The chassis joins the two track frames of a toy lift and carries its turning body. We need 50,000 a year. Datum: the floor under the slew axis; x along the tracks, y across, z up.

- Each frame bears on a flat side at y ±30.5. It brings round pegs, 4 mm across and 3 long, at x ±24, z 24, and hooks 5 mm high at x ±13, z 19. Their 0.5 mm barbs face away from x = 0 and catch 5.5 mm in.
- The body's ring, 55.4 mm across, turns on z 53. Its 26 mm spigot ends at z 49.8, where a 32 mm flange is fixed from below.
- Two sprung noses on that flange, z 48.4 to 51.4, with 35 degree flanks, rest at radius 27.1. They must click every 5 degrees.

A thumb's 45 N, 61 mm above the ring, tries to tip the body. Keep 10 mm off the floor.

The tipping load sets the bearing. 45 N × 61 mm is 2.7 N·m, and from the ring's edge to the far side of the flange is about 42 mm, so the flange pulls up with some 65 N. A collar 32 mm across and 3 mm thick, round a 26.4 mm hole, backs the flange over its full width.

The piece is injection moulded in ABS with 1.4 mm walls. It is open underneath, so the flange can be put in from there and one core forms the room, the collar and the detent. The detent is a ring of 72 teeth between radius 26.6 and 27.1, hanging down to z 47, past the noses.

Slides in the mould form the two flat sides with their openings. The holes for the pegs are hexagonal, 3.92 mm across the flats, and grip a round 4 mm peg without splitting. Behind each slot a rib ends 5.3 mm in, for the hook's barb. The underside lies at z 13.

The part in CadQuery (millimetres):

```python
"""Chassis."""

import math
import cadquery as cq

WALL = 1.4
THIN = 1.1  # ribs
DRAFT = 1.0
FIT_DRAFT = 0.6  # room, collar, ribs, teeth and slots
RELIEF = 0.4  # how far cuts run on past a wall, and ribs below the hooks
LEAD = 0.3  # lead-in chamfers
PLAY = 0.2  # beside a hook and under its barb, and between flange and collar
RUN = 0.3  # on a running diameter
TIGHT = 0.08  # interference of round pegs in hexagonal holes
SNAP_LEN = 5.5
SNAP_W = 5.0
SNAP_T = 1.05
BARB = 0.5
SNAP_GAP = 0.1
GAUGE = 85.0
WHEEL_W = 12.0
FRAME_GAP, FRAME_DEPTH = WHEEL_W + 0.6, 5.7
CHASSIS_X, CHASSIS_Y, CHASSIS_Z = 36.0, GAUGE / 2 - FRAME_GAP / 2 - FRAME_DEPTH, (13.0, 32.0)
CHASSIS_PEG, CHASSIS_PEGS, CHASSIS_SNAP = 4.0, [(-24, 24), (24, 24)], (13.0, 19.0)
PEDESTAL_R, PEDESTAL_Z = 28.5, 53.0
SPIGOT, SLEW_BEARING, RETAINER = 26.0, 3.0, 32.0
CLICKS, CLICK_R, CLICK_LAND, CLICK_Z = 72, (26.6, 27.1), 0.5, 47.0  # teeth: count, radius at tip and root, flat at the tip, lower end
CLICK_FLANK = 35.0  # ramps of teeth and noses: so shallow that the arm which runs nose first doesn't dig in
EDGE = 0.8  # chamfers that show
SLEW = 65.0


def slope(depth, angle=DRAFT):
    return depth * math.tan(math.radians(angle))


def turned(profile):
    """Revolves a profile of (diameter, height) about the z axis."""
    points = [(0, profile[0][1]), *((d / 2, h) for d, h in profile), (0, profile[-1][1])]
    return cq.Workplane("XZ").polyline(points).close().revolve(360, (0, 0, 0), (0, 1, 0))


def post(d, start, end, angle=FIT_DRAFT):
    """Profile that is d across at start and widens toward end."""
    return [(d, start), (d + 2 * slope(abs(end - start), angle), end)]


def peg_holes(d):
    """Hexagonal holes with a lead-in; the flats grip a round peg of diameter d and yield without splitting the wall."""
    across = d - TIGHT
    holes = (
        cq.Workplane("XZ")
        .pushPoints(CHASSIS_PEGS)
        .polygon(6, 2 * across / math.sqrt(3))
        .extrude(CHASSIS_Y, both=True)
    )
    for way in (-1, 1):
        for x, z in CHASSIS_PEGS:
            lead_in = cq.Solid.makeCone(
                across / 2 + LEAD,
                (across - PLAY) / 2,
                LEAD + PLAY / 2,
                cq.Vector(x, way * CHASSIS_Y, z),
                cq.Vector(0, -way, 0),
            )
            holes = holes.union(cq.Workplane(obj=lead_in))
    return holes


def hook_slots(depth):
    """Slots with a lead-in, in which the hooks have room to spring back."""
    length, width = SNAP_T + BARB + PLAY + SNAP_GAP, SNAP_W + 2 * SNAP_GAP
    middle = CHASSIS_SNAP[0] + SNAP_GAP - length / 2
    grow = slope(depth - LEAD, FIT_DRAFT)
    slot = (
        cq.Workplane("XZ", origin=(middle, CHASSIS_Y, CHASSIS_SNAP[1]))
        .rect(length + 2 * LEAD, width + 2 * LEAD)
        .workplane(offset=LEAD)
        .rect(length, width)
        .workplane(offset=depth - LEAD)
        .rect(length + 2 * grow, width + 2 * grow)
        .loft(ruled=True)
    )
    return slot.mirror("YZ", union=True).mirror("XZ", union=True)


def chassis_room():
    outline = cq.Sketch().rect(2 * (CHASSIS_X - WALL), 2 * (CHASSIS_Y - WALL)).vertices().fillet(1)
    return (
        cq.Workplane("XY", origin=(0, 0, CHASSIS_Z[0]))
        .placeSketch(outline)
        .extrude(CHASSIS_Z[1] - WALL - CHASSIS_Z[0], taper=FIT_DRAFT)
    )


def click_ring():
    (crest, root), roof, pitch = CLICK_R, PEDESTAL_Z - WALL, math.tau / CLICKS
    lean, land = slope(roof - CLICK_Z, FIT_DRAFT), CLICK_LAND / 2 / crest
    gap = pitch / 2 - land - (root - crest) / slope(root, CLICK_FLANK)
    corners = [
        (r, math.radians(SLEW + 90) + k * pitch + turn)
        for k in range(CLICKS)
        for turn, r in ((-gap, root), (gap, root), (pitch / 2 - land, crest), (pitch / 2 + land, crest))
    ]
    rings = [
        cq.Wire.makePolygon(
            [cq.Vector(grow * r * math.cos(a), grow * r * math.sin(a), z) for r, a in corners], close=True
        )
        for grow, z in ((1, roof), (1 + lean / root, CLICK_Z))
    ]
    return (
        turned([(2 * PEDESTAL_R - WALL, CLICK_Z), (2 * PEDESTAL_R - WALL, roof)])
        .cut(cq.Workplane(obj=cq.Solid.makeLoft(rings, True)))
        .cut(turned([(2 * root, CLICK_Z), (2 * crest - PLAY, CLICK_Z + WALL)]))
    )


bottom, top = CHASSIS_Z
ledge = CHASSIS_SNAP[1] - SNAP_W / 2 - RELIEF
roof, hole = PEDESTAL_Z - WALL, SPIGOT + RUN + 2 * slope(SLEW_BEARING + PLAY, FIT_DRAFT)
top_x = CHASSIS_X - slope(top - bottom)

part = (
    cq.Workplane("XZ")
    .polyline([(-CHASSIS_X, bottom), (CHASSIS_X, bottom), (top_x, top), (-top_x, top)])
    .close()
    .extrude(CHASSIS_Y, both=True)
)
part = part.union(
    turned([
        (2 * PEDESTAL_R + 2 * slope(PEDESTAL_Z - top), top),
        (2 * PEDESTAL_R, PEDESTAL_Z - EDGE),
        (2 * PEDESTAL_R - 2 * EDGE, PEDESTAL_Z),
    ])
)
part = part.cut(chassis_room())
part = part.cut(turned(post(2 * (PEDESTAL_R - WALL), roof, bottom, DRAFT)))
part = part.union(click_ring())
part = part.union(turned(post(RETAINER, PEDESTAL_Z - SLEW_BEARING, roof)))  # the bearing's collar backs the whole flange
part = part.cut(turned([(hole, PEDESTAL_Z - SLEW_BEARING), (hole, PEDESTAL_Z - EDGE), (hole + EDGE, PEDESTAL_Z)]))

# ribs that the frames' hooks catch behind
rib_height = top - WALL - ledge
rib_grow = 2 * slope(rib_height, FIT_DRAFT)
rib_x, rib_y = CHASSIS_SNAP[0] + PLAY + THIN / 2, CHASSIS_Y - (SNAP_LEN - PLAY + THIN) / 2
ribs = (
    cq.Workplane(cq.Plane(origin=(0, 0, top - WALL), xDir=(1, 0, 0), normal=(0, 0, -1)))
    .rarray(2 * rib_x, 2 * rib_y, 2, 2)
    .rect(THIN + rib_grow, SNAP_LEN - PLAY - THIN + rib_grow)
    .extrude(rib_height, taper=FIT_DRAFT)
)
part = part.union(ribs)
part = part.cut(hook_slots(WALL + RELIEF))
part = part.cut(peg_holes(CHASSIS_PEG))

result = part
```
